At the tail of a crawling robot a small circuit board needs a holder that also protects it. At steep angles the tail drags on this piece with up to the robot's whole weight, 2.4 N, and it takes knocks. Datum: the centre of the tail plate's outer face, x across, y up, z away from the plate.

- The board is 40 x 20 x 1.6 mm with R2 corners, centred, its near face at z = 2.6. Parts on that side fit in the gap.
- Sockets on its far side stand up to 4.8 mm high. Their plugs come in from +y.
- A slide switch at y = -3.2 is worked from the -x side and needs 10 mm of opening.
- The board has holes at x = ±10, y = -7 for 2.2 x 6.5 mm tapping screws from the plate's side, and notches 6.6 mm wide at the middle of both long edges.
- Two M3 x 16 countersunk screws enter the plate at x = 0, y = ±8 and should reach about 5 mm past its face.
- Ten a year.

Since the piece is also a skid, it is a cup with its closed floor outwards and its rim on the plate. The board and its sockets lie behind the floor.

The depth adds up as 2.6 mm of gap, 1.6 of board, 5.2 for the 4.8 mm sockets and 1.6 of floor: 11 mm. The 16 mm screws then reach 5 mm past the plate's face.

Those screws run through 6 mm bosses that go the full depth to the plate, so tightening them never squeezes the board. The board's notches clear the bosses, and webs run from them to the cup's edge. The board rests on a rib between the bosses and on two 5 mm posts that take its own screws.

The upper side is open for the plugs, and a 10 mm notch in one end frees the switch. The outer edge has a 0.5 mm chamfer where it drags.

I print it in PLA on its floor, solid because of the knocks. Walls, bosses and posts all rise without support.

The part in FreeCAD (millimetres):

```python
"""Board carrier. A cup whose rim stands on the tail plate, z = 0. It guards the board and its plugs, and is the tail's skid at steep angles."""

import FreeCAD as App
import Part
from FreeCAD import Vector

LEAD_IN = 0.4
M3_HOLE = 3.2
M3_SINK = 6.9
TAPPING_PILOT = 1.8
CARRIER_PITCH = 16  # between the two M3 screws into the plate
BOARD_W, BOARD_H, BOARD_T, BOARD_R, BOARD_PLAY = 40, 20, 1.6, 2, 0.4
BOARD_GAP, BOARD_ROOM = 2.6, 5.2  # toward the plate, and toward the carrier's floor
BOARD_SCREWS_AT = [(-10, -7), (10, -7)]
CARRIER_WALL, CARRIER_CHAMFER, CARRIER_BOSS_D, CARRIER_POST_D, CARRIER_RIB = 1.6, 0.5, 6, 5, 2
CARRIER_H = BOARD_GAP + BOARD_T + BOARD_ROOM + CARRIER_WALL
SWITCH_AT, SWITCH_NOTCH = (-16.6, -3.2), 10  # the slide switch's knob stands out sideways through a notch

inner_w, inner_h, inner_r = BOARD_W + 2 * BOARD_PLAY, BOARD_H + 2 * BOARD_PLAY, BOARD_R + BOARD_PLAY
seat, depth = BOARD_GAP + BOARD_T, CARRIER_H - CARRIER_WALL


def rounded_box(w, h, r, height):
    """A box on z = 0, centred on the z axis, with rounded upright edges."""
    box = Part.makeBox(w, h, height, Vector(-w / 2, -h / 2, 0))
    return box.makeFillet(r, [e for e in box.Edges if abs(e.CenterOfMass.z - height / 2) < 0.01])


def webbed_post(x, y, d, wall_y, z, height):
    """A round post at x, y with a web as wide as itself to wall_y."""
    r = d / 2
    away = r if wall_y < y else -r
    a, b = Vector(x - r, y, z), Vector(x + r, y, z)
    c, e = Vector(x + r, wall_y, z), Vector(x - r, wall_y, z)
    wire = Part.Wire([
        Part.Arc(a, Vector(x, y + away, z), b).toShape(),
        Part.LineSegment(b, c).toShape(),
        Part.LineSegment(c, e).toShape(),
        Part.LineSegment(e, a).toShape(),
    ])
    return Part.Face(wire).extrude(Vector(0, 0, height))


carrier = rounded_box(inner_w + 2 * CARRIER_WALL, inner_h + 2 * CARRIER_WALL, inner_r + CARRIER_WALL, CARRIER_H)
carrier = carrier.makeChamfer(CARRIER_CHAMFER, [e for e in carrier.Edges if e.CenterOfMass.z > CARRIER_H - 0.01])

carrier = carrier.cut(rounded_box(inner_w, inner_h, inner_r, depth))
# the plugs come in from above
carrier = carrier.cut(Part.makeBox(2 * inner_w, 2 * inner_r, depth, Vector(-inner_w, inner_h / 2 - inner_r, 0)))
carrier = carrier.cut(Part.makeBox(4 * CARRIER_WALL, SWITCH_NOTCH, depth,
                                   Vector(-inner_w / 2 - 2 * CARRIER_WALL, SWITCH_AT[1] - SWITCH_NOTCH / 2, 0)))
carrier = carrier.removeSplitter()

# bosses for the two screws, each webbed to the rim
for side in (1, -1):
    carrier = carrier.fuse(webbed_post(0, side * CARRIER_PITCH / 2, CARRIER_BOSS_D,
                                       side * (inner_h / 2 + CARRIER_WALL), 0, depth))
carrier = carrier.removeSplitter()

# the board lies on a rib and two posts
carrier = carrier.fuse(Part.makeBox(CARRIER_RIB, CARRIER_PITCH, BOARD_ROOM,
                                    Vector(-CARRIER_RIB / 2, -CARRIER_PITCH / 2, seat)))
for x, y in BOARD_SCREWS_AT:
    carrier = carrier.fuse(webbed_post(x, y, CARRIER_POST_D, -inner_h / 2, seat, BOARD_ROOM))
carrier = carrier.removeSplitter()

for x, y in BOARD_SCREWS_AT:
    carrier = carrier.cut(Part.makeCylinder(TAPPING_PILOT / 2, BOARD_ROOM, Vector(x, y, seat)))
    carrier = carrier.cut(Part.makeCone(TAPPING_PILOT / 2 + LEAD_IN, TAPPING_PILOT / 2, LEAD_IN, Vector(x, y, seat)))

sink = (M3_SINK - M3_HOLE) / 2
for y in (-CARRIER_PITCH / 2, CARRIER_PITCH / 2):
    carrier = carrier.cut(Part.makeCylinder(M3_HOLE / 2, CARRIER_H, Vector(0, y, 0)))
    carrier = carrier.cut(Part.makeCone(M3_HOLE / 2, M3_SINK / 2, sink, Vector(0, y, CARRIER_H - sink)))

result = carrier.removeSplitter()
Part.show(result)
```
